- One bolt holds a front derailleur to the frame's tab.
- Stack under the head: flat washer 1.2 mm (12 mm across), saddle washer 3.8 mm, tab 2 to 3 mm. The washers have 5.3 mm holes.
- Beyond the tab: an aluminium body tapped M5 × 0.8, with 11 mm of thread. It needs at least 7.5 mm engaged.
- Tightened to 5 to 7 N m with a 4 mm hex key, which makes about 7,000 N of pull.
- A chain catcher may be fastened to the outer end of this bolt with an M3 screw on the same axis.
- Rain, road salt, repeated removal.
- 60,000 a year.

With a 3 mm tab the stack is 8 mm, so a 16 mm shank puts 8 mm into the body, 7.5 mm of it behind the chamfer. With a 2 mm tab it reaches 9 mm and still does not bottom.

The catcher's thread makes the bolt hollow, and its depth is the delicate choice. The M3 thread runs 7 mm down from the top of the head, 4.5 mm of it below the hex socket. The drilled hole ends less than 5 mm below the head, before the M5 thread begins, so thread and hole never weaken the same section. The hollow shank keeps π/4 × (5² − 3²) = 12.6 mm². At 7,000 N that is 560 MPa, where class 10.9 yields at about 940 MPa.

The head is 4.6 mm high, 9 mm across at its foot and 7 mm at the top, with a socket 2.5 mm deep. The bolt is cold headed in 23MnB4, thread rolled, tapped, hardened and zinc plated.

The model, in FreeCAD:

```python
"""Mounting bolt."""

import math

import FreeCAD as App
import Part
from FreeCAD import Vector

BOLT_D = 5
BOLT_KEY = 4
BOLT_SOCKET = 2.5
MOUNT_BOLT = (16, 9, 7, 4.6)
CATCHER_D, CATCHER_CORE, CATCHER_TAP, CATCHER_DRILL = 3, 2.5, 7, 8.5  # thread for a chain catcher


def edges_at(shape, z):
    """The flat edges of a shape at height z."""
    return [e for e in shape.Edges if abs(e.CenterOfMass.z - z) < 1e-5]


def drilled(d, depth):
    """A blind hole down from z = 0, with the drill's point."""
    point = Part.makeCone(0, d / 2, 0.3 * d, Vector(0, 0, -depth - 0.3 * d))
    return Part.makeCylinder(d / 2, depth + 1, Vector(0, 0, -depth)).fuse(point)


def bolt_head(foot, top, high):
    rim = Part.makeCylinder(foot / 2, 1.2)
    taper = Part.makeCone(foot / 2, top / 2, high - 1.2, Vector(0, 0, 1.2))
    head = rim.fuse(taper).removeSplitter()
    head = head.makeFillet(0.4, edges_at(head, high))
    return head.makeFillet(0.2, edges_at(head, 0))


def socket_screw(head, high, d, length, key, deep):
    shank = Part.makeCylinder(d / 2, length, Vector(0, 0, -length))
    shank = shank.makeChamfer(0.5, edges_at(shank, -length))

    r = key / math.cos(math.pi / 6) / 2
    corners = [
        Vector(r * math.cos(i * math.pi / 3), r * math.sin(i * math.pi / 3), high - deep)
        for i in range(6)
    ]
    socket = Part.Face(Part.makePolygon(corners + corners[:1])).extrude(Vector(0, 0, deep))
    return head.fuse(shank).removeSplitter().cut(socket)


length, foot, top, high = MOUNT_BOLT
bolt = socket_screw(bolt_head(foot, top, high), high, BOLT_D, length, BOLT_KEY, BOLT_SOCKET)
bolt = bolt.cut(Part.makeCylinder(CATCHER_D / 2, CATCHER_TAP, Vector(0, 0, high - CATCHER_TAP)))
bolt = bolt.cut(drilled(CATCHER_CORE, CATCHER_DRILL).translated(Vector(0, 0, high)))

result = bolt.removeSplitter()
Part.show(result)
```
